- A steel shelf, 326 wide, 400 long and 10 thick, carries the fixed end of a cable chain. It sticks out level from the side of a frame rung. This part props it from below; two are used, 90 mm either side of the shelf's middle.
- Datum: the rung's side face and the shelf's underside.
- Rung: 100 mm square tube; its face runs from 7 above the datum to 93 below.
- Chain bracket: screwed into the shelf 360 mm out, 105 mm either side of the middle.
- Load on the shelf: about 220 N down from the chain's bend, at worst near the free end, and 250 N of pull along it.
- Floor: 201 mm below the shelf.
- Everything is painted together after joining.
- Needed: 80 a year.

Two props under a cantilever shelf ask for depth at the root and little at the tip. A flat plate on edge gives that, laser-cut from the same 10 mm S235 as the shelf and welded to shelf and rung.

The rib is 80 mm deep at the rung and tapers to 50 at the tip. The 80 mm stay above the lower rounded corner of the rung's tube, so the weld has a flat face to run on. It is 380 mm long and stops 20 short of the shelf's edge. That supports the plate past the chain's screws at 360 and leaves room to weld round the end.

Strength is no issue: half of 220 N at 380 mm is 42 N m, and over 10 × 80² / 6 that is 4 MPa. The thickness follows the shelf's sheet and the weld, not the load.

The model, in build123d:

```python
"""Shelf rib."""

import math
from functools import cache
from build123d import *

SHELF = (326, 400, 10)
SHELF_RIB = [(0, 0), (20 - SHELF[1], 0), (20 - SHELF[1], -50), (0, -80)]


def outline(on, corners):
    """A sketch through corners; a corner's third number rounds it."""
    spots = [Vector(*c[:2]) for c in corners]
    runs = []
    for k, corner in enumerate(corners):
        at, radius = spots[k], corner[2] if len(corner) > 2 else 0
        a, b = (spots[k - 1] - at).normalized(), (spots[(k + 1) % len(spots)] - at).normalized()
        half = math.radians(a.get_angle(b)) / 2
        back = radius / math.tan(half)
        runs.append([at + a * back, at + (a + b).normalized() * (radius / math.sin(half) - radius), at + b * back] if radius else [at])
    with BuildSketch(on) as sketch:
        with BuildLine():
            for run, following in zip(runs, runs[1:] + runs[:1]):
                if len(run) == 3:
                    ThreePointArc(*run)
                if (following[0] - run[-1]).length > 1e-6:
                    Line(run[-1], following[0])
        make_face()
    return sketch.sketch


def prism(on, corners, z0, z1, mode=Mode.ADD):
    extrude(outline(on.offset(z0), corners), z1 - z0, dir=on.z_dir, mode=mode)


@cache
def make_shelf_rib():
    with BuildPart() as part:
        prism(Plane.YZ, SHELF_RIB, -SHELF[2] / 2, SHELF[2] / 2)
    return part.part


result = make_shelf_rib()
```
